If the robot falls, this part catches it. The safety rope ends in a 9 mm sleeve that pulls up against the part's underside with 250 N at (6.5, −100.2), measured from the robot's centre. The power cord has a similar stop at (−6.5, −100.2). Both lines pass upward inside soft sleeves 6.2 mm across. The part rests on two plastic pillars, about 10 mm across, at (±24, −104). An M3 screw comes up through each and must find its thread in the part, with 3.5 mm of screw available. Two 2.2 mm screws pass freely at (±11.9, −106.2). Keep within x ±35 and y −112 to −92; the cover above will be fitted to your upper face. The air is damp. We build 150,000 robots a year, with one part each.

The part is a short beam, loaded off centre between screws 48 mm apart. The moment under the rope is 250 × 17.5 × 30.5 / 48 = 2,780 N mm.

The blank is 60 × 19 mm. The 6.4 mm hole for the sleeve leaves 12.6 mm of width at the worst section. At 3 mm thickness that gives 147 MPa, against 355 MPa yield for S355. At 2 mm it would be 331 MPa, with almost nothing in hand. The 3 mm also gives the M3 threads six turns, so no nuts are needed.

A compound die pierces the two large holes and blanks the outline in one stroke, which suits the volume. The two 2.6 mm clearance holes and the M3 holes are drilled in a jig, and the latter tapped. Tumbling takes off the burrs that could cut the soft sleeves, and zinc plating protects against damp.

CAD program (build123d, mm):

```python
"""Rope plate. It bridges two pillars of the chassis and takes the pull of cord and rope into them."""

from build123d import *

DRAFT = 1.0
SMALL_CLEAR = 2.6
EYELETS = [(-6.5, -100.2), (6.5, -100.2)]
BLOCK_SCREWS = [(-11.9, -106.2), (11.9, -106.2)]
ROPE_PLATE_T = 3.0
ROPE_SCREWS = [(-24.0, -104.0), (24.0, -104.0)]
SLEEVE_D = 6.2


def rounded(width, length, radius=0.0, at=(0, 0)):
    with BuildSketch() as outline:
        with Locations(at):
            RectangleRounded(width, length, radius) if radius else Rectangle(width, length)
    return outline.sketch


def span(x0, x1, y0, y1, radius=0.0):
    return rounded(abs(x1 - x0), abs(y1 - y0), radius, ((x0 + x1) / 2, (y0 + y1) / 2))


def circles(d, spots=((0, 0),)):
    with BuildSketch() as outline:
        with Locations(*spots):
            Circle(d / 2)
    return outline.sketch


def prism(outline, z0, z1, angle=DRAFT):
    """The outline, or a list of them, drawn from z0 to z1 and narrowing by the draft angle on its way."""
    solids = []
    for face in (face for each in (outline if isinstance(outline, list) else [outline]) for face in each.faces()):
        solid = Solid.extrude(Pos(0, 0, z0) * face, (0, 0, z1 - z0))
        sides = [side for side in solid.faces() if abs(side.normal_at().Z) < 0.5]
        solids.append(solid.draft(sides, Plane((0, 0, z0), z_dir=(0, 0, z1 - z0)), angle) if angle else solid)
    return solids


def pocket(outline, z0, z1, angle=DRAFT, at=Plane.XY):
    add([at * solid for solid in prism(outline, z0, z1, angle)], mode=Mode.SUBTRACT)


def bore(spots, d, z0, z1, angle=0.0, at=Plane.XY):
    pocket(circles(d, spots), z0, z1, angle, at)


def cut_flat(outline, thickness):
    with BuildPart() as piece:
        extrude(outline, amount=thickness)
    return piece.part


def rope_plate_blank():
    return cut_flat(span(-30, 30, -111.5, -92.5, 3) - circles(SLEEVE_D + 0.2, EYELETS), ROPE_PLATE_T)


with BuildPart() as plate:
    add(rope_plate_blank())
    bore(BLOCK_SCREWS, SMALL_CLEAR, 0, ROPE_PLATE_T)
    bore(ROPE_SCREWS, 3, 0, ROPE_PLATE_T)  # M3

result = plate.part
```
